- Head of a counter stand. A quadcopter frame rests on it, pitched 35 degrees nose down, and must lift off by hand without tools.
- Datum: frame centre on the underside of its 2 mm floor plate, x forward.
- The floor has a window on the centre line, pointed to the rear at x 3 and ending near x 13, 7.2 mm across at its widest. No other hole may be added. A stop ring hangs 1 mm above the floor, open over x ±9.3; the next full plate is 3 mm above the floor.
- Two domed screw heads (ISO 7380 M3), 5.7 mm across at the floor and 1.65 mm high, hang below the floor at (19.6, ±5.8).
- A vertical 2.4 mm rod points at the datum and ends 2.2 mm short of it.
- The bare frame weighs 55 g. A 100 g pack on top moves the weight line forward to about x 22.
- 1,000 a year; it should stay out of sight.

On a 35 degree slope the frame wants to slide toward its nose, so I let that hold it. A key rises through the window and leans back about 1.8 mm over the floor plate behind it. The frame's weight draws the plate under this hook, and lifting up and backward frees it. The key tapers to a small pilot and ends 4.5 mm up, below the next plate.

Under the floor lies a 2 mm thick saddle with two wings, 24 mm across, and two heels behind. A tongue runs forward to x 25, past the loaded weight line. Its sloped flanks pass between the two screw heads and square the frame.

The rod enters a slanted 5.6 mm boss with a 2.7 mm socket, which leaves a gap for epoxy. A leaning hook and a slanted socket would need slides in a mould, so at 1,000 a year I print it in PA12.

The part in FreeCAD (millimetres):

```python
"""Stand saddle. The head of the stand: the frame lies on it, and its hooked key passes through the floor plate's window."""

import FreeCAD as App
import Part
from FreeCAD import Vector
from math import cos, radians, sin, tan

STACK_WINDOW = [(13, 0, 10), (12.6, 3.6, 1.7), (6, 3.6, 3), (2.2, 0, 1.8)]
NOSE_DOWN = 35
ROD_SHORT = 2.2  # the rod's end below the frame's centre
WING_FRONT, WING_REAR, WING_REACH = 14.5, 11.5, 12
SPINE_HALF, SADDLE_THICK = 5, 2
SADDLE_EDGE = [(WING_FRONT, WING_REACH, 1.4), (WING_REAR, WING_REACH, 1.4), (WING_REAR, SPINE_HALF, 2), (-2.8, SPINE_HALF, 3),
               (-7.2, 9.4, 1.5), (-9.4, 7.2, 1.5), (-2.2, 0, 1.5)]
TONGUE_END, TONGUE_HALF, TONGUE_CREST, TONGUE_FLANK = 25, 3.3, 1.5, 1.2
SOCKET_D, SOCKET_BOSS, SOCKET_END = 2.7, 5.6, 8  # epoxy fills the gap round the rod
KEY_ROWS = [(0, 2.6, 12.3, 3.3), (1, 2.6, 10.8, 3.3), (2.1, 2.6, 8.8, 2.7), (3.2, 0.9, 5.8, 1.7), (4.5, 1.9, 3.9, 0.8)]
KEY_ROUND = 0.45  # of a section's half width


def both_sides(half):
    return half + [(x, -y, r) for x, y, r in reversed(half) if y]


def outline(corners, z=0):
    points = [Vector(x, y, z) for x, y, _ in corners]
    arcs = []
    for i, (_, _, r) in enumerate(corners):
        corner = points[i]
        back = (points[i - 1] - corner).normalize()
        ahead = (points[(i + 1) % len(points)] - corner).normalize()
        half_angle = back.getAngle(ahead) / 2
        reach = r / tan(half_angle)
        middle = corner + (back + ahead).normalize() * (r / sin(half_angle) - r)
        arcs.append((corner + back * reach, middle, corner + ahead * reach))
    edges = []
    for i, (start, middle, end) in enumerate(arcs):
        edges.append(Part.Arc(start, middle, end).toShape())
        edges.append(Part.LineSegment(end, arcs[(i + 1) % len(arcs)][0]).toShape())
    return Part.Wire(edges)


down_the_rod = Vector(sin(radians(NOSE_DOWN)), 0, -cos(radians(NOSE_DOWN)))
(shoulder_x, shoulder_y, _), (tip_x, _, _) = STACK_WINDOW[-2:]
flank = (shoulder_x - tip_x) / shoulder_y

sections = []
for z, tip, front, half in KEY_ROWS:
    corners = [(front, half), (tip + flank * half, half), (tip, 0)]
    sections.append(outline(both_sides([(x, y, KEY_ROUND * half) for x, y in corners]), z))
key = Part.makeLoft(sections, True, True)

plate = Part.Face(outline(both_sides(SADDLE_EDGE))).extrude(Vector(0, 0, -SADDLE_THICK))

tongue_half = [(TONGUE_HALF, -SADDLE_THICK), (TONGUE_HALF, -TONGUE_FLANK), (TONGUE_CREST, 0)]
tongue_points = [Vector(WING_FRONT, y, z) for y, z in tongue_half + [(-y, z) for y, z in reversed(tongue_half)]]
tongue = Part.Face(Part.makePolygon(tongue_points + tongue_points[:1])).extrude(Vector(TONGUE_END - WING_FRONT, 0, 0))

boss = Part.makeCylinder(SOCKET_BOSS / 2, SOCKET_END, Vector(0, 0, 0), down_the_rod)
boss = boss.cut(Part.makeBox(20, 20, 10, Vector(-10, -10, -SADDLE_THICK)))

socket = Part.makeCylinder(SOCKET_D / 2, SOCKET_END, down_the_rod * ROD_SHORT, down_the_rod)

saddle = plate.multiFuse([key, tongue, boss]).removeSplitter()
result = saddle.cut(socket).removeSplitter()
Part.show(result)
```
